Design the fixed base under the spinning lidar head of a robot vacuum cleaner. Positions are from the head's axis (forward, left) and heights from the tops of four support posts, in mm.

- Posts: ±16.4, ±30.9, for 2.2 screws.
- Bearing, 25 × 37 × 7: underside at 2.8. The head sits in its bore.
- Head: a skirt of 24.5 inner radius hangs down to 3.5.
- Motor: below, at −42, 0; boss 6.4, two M2 holes 17 apart, fore and aft. Its belt runs at 5.5.
- Power coil, bore 8.05, 6.5 high: on the axis, top at 8.5. Its leads go down. A light beam carries data down the axis.
- Circuit board: top face at −4.2, screws at 0, ±13.
- A sensor in the head looks down from 10.7, at radius 20. It needs marks for speed and for zero.

The head turns at 333 rpm. 50,000 a year.

Bearing, motor and coil must keep their places relative to each other, so one ABS moulding carries them all. It is a 2 mm plate on the posts, tapering back to the motor, with everything else standing up or down from it. That suits a two-plate mould.

A ring 41 mm across holds the bearing. Its seat leaves 0.04 mm all round for glue, so the thin bearing is not squeezed. The ring stays 4 mm inside the head's skirt.

The ring's rim also serves as the code for the sensor. Fifteen notches, 1.8 mm deep, pass 1 mm below it. Fourteen are 12° wide, and one of 18° marks zero.

A post of 7.8 mm locates the coil, and a 4.2 mm bore through it lets the light beam down. A small hole beside it passes the coil's leads. Two bosses under the plate hold the board 4.2 mm below.

The model, in build123d:

```python
"""Lidar base. Heights here are from the floor under the robot: the posts' tops are at LIDAR_Z, 62.5, and the underside of the head's disc is at PLATFORM_Z, 73."""

from math import acos, atan2, cos, degrees, dist, radians, sin, tan
from build123d import *

ADD = Mode.ADD
CUT = Mode.SUBTRACT
LEFT, RIGHT = 1, -1
SIDES = (LEFT, RIGHT)


def polar(r, angle, centre=(0, 0)):
    return centre[0] + r * cos(radians(angle)), centre[1] + r * sin(radians(angle))


def both(*points):
    """Each point on the left, then on the right."""
    return [(x, side * y) for x, y in points for side in SIDES]


def bearing_to(a, b):
    return degrees(atan2(b[1] - a[1], b[0] - a[0]))


DRAFT = 0.7
LEAN = tan(radians(DRAFT))
THIN_WALL = 2
SEAT_LAND = 2.2
SMALL_PILOT, SMALL_CLEAR, SMALL_BOSS = 1.75, 2.5, 4.8  # 2.2 mm thread-forming screws
LIDAR_BOARD_Z = 58.3
LIDAR_BOARD_SCREWS = both((0, 13))
MOTOR_HOLES = 17
MOTOR_BOSS = 6.4
LIDAR_Z = 62.5
LIDAR_BEARING_Z = 65.3
PLATFORM_Z = 73
LIDAR_SCREWS, LIDAR_MOTOR_AT = both(polar(35, 62), polar(35, 118)), (-42, 0)
LIDAR_TEETH = 15


def polygon(points, r=0):
    turning = sum(a[0] * b[1] - a[1] * b[0] for a, b in zip(points, [*points[1:], points[0]]))
    with BuildSketch() as s:
        Polygon(*(points if turning > 0 else points[::-1]), align=None)
        if r:
            fillet(s.vertices(), r)
    return s.sketch


def face_of(edges):
    return Sketch([Face(Wire(edges))])


def hull(*circles):
    """The outline of a band stretched round circles (x, y, r), which are listed anticlockwise."""
    pairs = list(zip(circles, [*circles[1:], circles[0]]))
    normals = [bearing_to(a, b) - degrees(acos((a[2] - b[2]) / dist(a[:2], b[:2]))) for a, b in pairs]
    edges = []
    for k, (a, b) in enumerate(pairs):
        start, sweep = normals[k - 1], (normals[k] - normals[k - 1]) % 360
        edges.append(Edge.make_three_point_arc(*(polar(a[2], start + sweep * f, a) for f in (0, 0.5, 1))))
        edges.append(Edge.make_line(polar(a[2], normals[k], a), polar(b[2], normals[k], b)))
    return face_of(edges)


def link(a, b, d):
    return hull((*a, d / 2), (*b, d / 2))


def sector(r0, r1, a0, a1):
    mid = (a0 + a1) / 2
    return face_of([Edge.make_three_point_arc(*(polar(r1, a) for a in (a0, mid, a1))), Edge.make_line(polar(r1, a1), polar(r0, a1)),
                    Edge.make_three_point_arc(*(polar(r0, a) for a in (a1, mid, a0))), Edge.make_line(polar(r0, a0), polar(r1, a0))])


def copies(sketch, places):
    """The sketch at each (x, y) or (x, y, angle)."""
    return Sketch([f for p in places for f in (Pos(p[0], p[1]) * Rot(Z=p[2] if len(p) > 2 else 0) * sketch).faces()])


def straight(sketch, z0, z1, mode=ADD, on=Plane.XY):
    """Extrudes a sketch from z0 to z1."""
    return extrude(on.offset(z0) * sketch, amount=abs(z1 - z0), dir=on.z_dir * (1 if z1 > z0 else -1), mode=mode)


def turned(points, mode=ADD, places=((0, 0),)):
    """Revolves a profile of (r, z) about an upright axis at each place."""
    ring = revolve(Plane.XZ * polygon(points), Axis.Z, mode=Mode.PRIVATE)
    add([Pos(*p) * ring for p in places], mode=mode)


def cones(places, d, z0, z1, mode=ADD):
    """Drafted bosses or cored holes, d across at their tip z1."""
    turned([(0, z0), (d / 2 + abs(z1 - z0) * LEAN, z0), (d / 2, z1), (0, z1)], mode, places)


def holes(places, d, z0, z1, lead=0):
    """Plain holes, with a lead-in at z0."""
    way = 1 if z1 > z0 else -1
    mouth = [(d / 2 + lead, z0), (d / 2, z0 + way * lead)] if lead else [(d / 2, z0)]
    turned([(0, z0), *mouth, (d / 2, z1), (0, z1)], CUT, places)


def pilots(places, d, z0, z1):
    """Cored holes for thread-forming screws, which enter at z0."""
    way = 1 if z1 > z0 else -1
    turned([(0, z0), (d / 2 + 0.35, z0), (d / 2, z0 + way * 0.4), (d / 2 - abs(z1 - z0) * LEAN * 0.8, z1), (0, z1)], CUT, places)


def bearing_seat(d, z0, z1, glued=False):
    """A seat that a bearing enters at z0: a lead-in, draft, and a land at the floor that is tight or leaves room for glue."""
    way = 1 if z1 > z0 else -1
    r, land = d / 2 + (0.04 if glued else -0.02), z1 - way * SEAT_LAND
    waist = r + glued * SEAT_LAND * LEAN
    wide = waist + abs(land - z0) * 1.5 * LEAN
    turned([(0, z0), (wide + 0.4, z0), (wide, z0 + way * 0.4), (waist, land), (r, z1), (0, z1)], CUT)


def motor_screws(centre=(0, 0), angle=0, pitch=MOTOR_HOLES):
    return [polar(pitch / 2, angle + a, centre) for a in (0, 180)]


LIDAR_PLATE = LIDAR_Z + THIN_WALL
COIL_POST = 8

with BuildPart() as p:
    plate = hull((0, 0, 26), (*LIDAR_MOTOR_AT, 13))
    for screw in LIDAR_SCREWS:
        plate += link((0, 0), screw, 8)
    straight(plate, LIDAR_Z, LIDAR_PLATE)
    # Seat for a 6805 bearing, a post for the coil, pads for the board
    cones([(0, 0)], 41, LIDAR_PLATE, PLATFORM_Z - 0.8)
    bearing_seat(37, PLATFORM_Z - 0.8, LIDAR_BEARING_Z, glued=True)
    # Teeth on the seat's rim tell the head its angle; the wide gap is zero
    pitch = 360 / LIDAR_TEETH
    gaps = copies(sector(18, 22, 0, pitch / 2), [(0, 0, k * pitch) for k in range(1, LIDAR_TEETH)]) + sector(18, 22, -pitch / 4, pitch / 2)
    straight(gaps, PLATFORM_Z - 0.8, PLATFORM_Z - 2.6, CUT)
    turned([(0, LIDAR_BEARING_Z), (16.9, LIDAR_BEARING_Z), (16.7, LIDAR_PLATE), (0, LIDAR_PLATE)], CUT)
    cones([(0, 0)], COIL_POST - 0.2, LIDAR_PLATE, PLATFORM_Z - 2)
    cones([(0, 0)], 4.2, LIDAR_Z, PLATFORM_Z - 2, CUT)
    cones(LIDAR_BOARD_SCREWS, SMALL_BOSS, LIDAR_Z, LIDAR_BOARD_Z)
    pilots(LIDAR_BOARD_SCREWS, SMALL_PILOT, LIDAR_BOARD_Z, LIDAR_PLATE)
    holes([(7, 0)], 2.4, LIDAR_Z, LIDAR_PLATE)
    holes([LIDAR_MOTOR_AT], MOTOR_BOSS + 0.1, LIDAR_Z, LIDAR_PLATE)
    holes(motor_screws(LIDAR_MOTOR_AT, 0), 2.2, LIDAR_Z, LIDAR_PLATE)
    holes(LIDAR_SCREWS, SMALL_CLEAR, LIDAR_Z, LIDAR_PLATE)

result = p.part
```
